- Steadies the lower end of a wound gas cylinder in a robot's gripper. Five to a gripper, 2,000 a year.
- Datum: the top face of an aluminium support arm; heights upward.
- The arm has a 50 mm bore through 20 mm of metal. Below that is a recess of 68 mm, 10 deep and open underneath.
- Three springs, 12 mm across, stand in the arm on a 72 mm circle and push the part up with 50 to 117 N in all.
- It must float by 4 mm up and down, and not come out when the gripper is empty or turned over.
- The cylinder's end is flat over 64 mm, at height 8 in the middle position. A boss of 36 mm, 26 long, hangs from it.
- The winding must not be scratched. Dry, with resin dust.

It slides without grease and touches a finished winding, so acetal suits both. Every surface is round: I turn it from 100 mm bar.

A sleeve of 49.7 mm slides in the arm's bore. Its own 39 mm bore takes the cylinder's boss with 1.5 mm all round. On top is a flange of 98 mm, 4 thick, wide enough to cover the springs, which reach out to 84. The cylinder rests on the ring between 41 and 64 mm.

In the middle position the flange is 4 mm above the arm, so it lands there at the bottom of its float. A circlip in a groove 24 mm below the arm's top face stops it after 4 mm upward, and keeps it in when the gripper turns over. The groove leaves 4 mm of wall, plenty for 117 N.

The model, in build123d:

```python
"""Support pad. Its sleeve takes the cylinder's boss and slides in the support arm, under which a circlip keeps it."""

from build123d import *

LEAD_IN = 0.5


def half_section(profile, radius=0):
    """The sketch of a round piece from (r, z) corners; radius rounds those off the axis."""
    with BuildSketch(Plane.XZ) as half:
        Polygon(*profile, align=None)
        if radius:
            fillet([v for v in half.vertices() if v.X > 0.01], radius)
    return half.sketch


def revolved(place, profile, radius=0):
    return place * Solid.revolve(half_section(profile, radius).face(), 360, Axis.Z)


def stepped(start, outside, inside=None, edge=LEAD_IN):
    """(r, z) corners of a turned piece from its steps (diameter, up to z), with the outer corners chamfered."""
    def side(steps):
        return [(d / 2, z) for (d, to), since in zip(steps, [start, *(to for _, to in steps)]) for z in (since, to)]

    corners, profile = side(outside) + side(inside or [(0, outside[-1][1])])[::-1], []
    for a, b, c in zip(corners[-1:] + corners[:-1], corners, corners[1:] + corners[:1]):
        back, ahead = Vector(*a) - Vector(*b), Vector(*c) - Vector(*b)
        if edge and b[0] and ahead.cross(back).Z > 0 and min(back.length, ahead.length) > 1.5 * edge:
            profile += [(b[0] + v.X * edge / v.length, b[1] + v.Y * edge / v.length) for v in (back, ahead)]
        else:
            profile.append(b)
    return profile


def sleeve(outer, bore, start, end, edge=LEAD_IN):
    return stepped(start, [(outer, end)], [(bore, end)], edge)


def grooves(*rings):
    """Cuts outside grooves (root diameter, from, to) into the part that is being built."""
    add([revolved(Pos(), sleeve(root + 12, root, start, end, 0)) for root, start, end in rings], mode=Mode.SUBTRACT)


VESSEL_LOW = -1225
SUPPORT_TOP = VESSEL_LOW - 8
PAD_FLOAT = 4
PAD_D = 98
PAD_SLEEVE_D = 50
VESSEL_BOSS_D = 36
SUPPORT_T = 30
PAD_GUIDE = 20
PAD_GROOVE = (47, -PAD_GUIDE - PAD_FLOAT - 2.15, -PAD_GUIDE - PAD_FLOAT)  # DIN 471
SUPPORT_PAD = stepped(-SUPPORT_T - 1, [(PAD_SLEEVE_D - 0.3, PAD_FLOAT), (PAD_D, VESSEL_LOW - SUPPORT_TOP)], [(VESSEL_BOSS_D + 3, VESSEL_LOW - SUPPORT_TOP)], 1)

with BuildPart() as pad:
    revolve(half_section(SUPPORT_PAD), Axis.Z)
    grooves(PAD_GROOVE)

result = pad.part
```
